- An electromagnetic brake sits just in front of a magnetic encoder. This part keeps the coil's stray field away from the encoder's ring.
- Datum: the brake body's flat back, z = 0, z toward the encoder. The body is 72 mm outside and 36 mm inside.
- An aluminium housing floor, open inside 57 mm diameter, presses on the part from behind.
- Four M3 screws pass through at 33 mm radius, at 60, 120, 210 and 330 degrees.
- The encoder's hub turns at up to 3,000 rpm. It is 34 mm across up to z = 0.4, then 41 mm, and widens to 55.5 mm from z = 1.
- Surrounding bore: 75 mm. Dry air. 600 a year.

Stray flux needs an easier path than the air toward the encoder, and a soft steel washer gives it one. DC01 sheet is soft magnetically and cheap.

The hub's wide part turns only 1 mm behind the brake. A 0.5 mm sheet uses half of that and leaves 0.5 mm free. The 42 mm bore leaves the same 0.5 mm round the hub, so the shield covers as much of the coil's back as it can. Outside it matches the brake body at 72 mm.

Four 3.4 mm holes let the brake's own screws through, so it is clamped in place and needs no fixing of its own. It is cut by laser, as 600 a year do not pay for a stamping tool, and zinc plated 5 µm thick against rust.

The model, in OpenSCAD:

```openscad
// Magnetic shield. The brake body's flat back lies at z = 73 here, not at 0; z points toward the encoder.

$fn = 192;

CLEAR_3 = 3.4;
PLATE_Z = 60.3;
PLATE_T = 2;
DISC_T = 1.5;
ARMATURE_T = 2;
BRAKE_GAP = 0.2;
BRAKE_BODY_T = 7;
SHIELD_T = 0.5;
DISC_Z = PLATE_Z + PLATE_T;
ARMATURE_Z = DISC_Z + DISC_T;
BRAKE_Z = ARMATURE_Z + ARMATURE_T + BRAKE_GAP;
BRAKE_END = BRAKE_Z + BRAKE_BODY_T;
BRAKE_D = 72;
MOUNT_R = 33;
SHIELD_BORE = 42;
MOUNT_ANGLES = [60, 120, 210, 330];

// Children on a circle, at the given angles.
module spots(radius, angles) {
    for (a = angles)
        rotate(a) translate([radius, 0]) children();
}

module shield() {
    translate([0, 0, BRAKE_END])
        linear_extrude(height = SHIELD_T)
            difference() {
                circle(d = BRAKE_D);
                circle(d = SHIELD_BORE);
                spots(MOUNT_R, MOUNT_ANGLES) circle(d = CLEAR_3);
            }
}

shield();
```
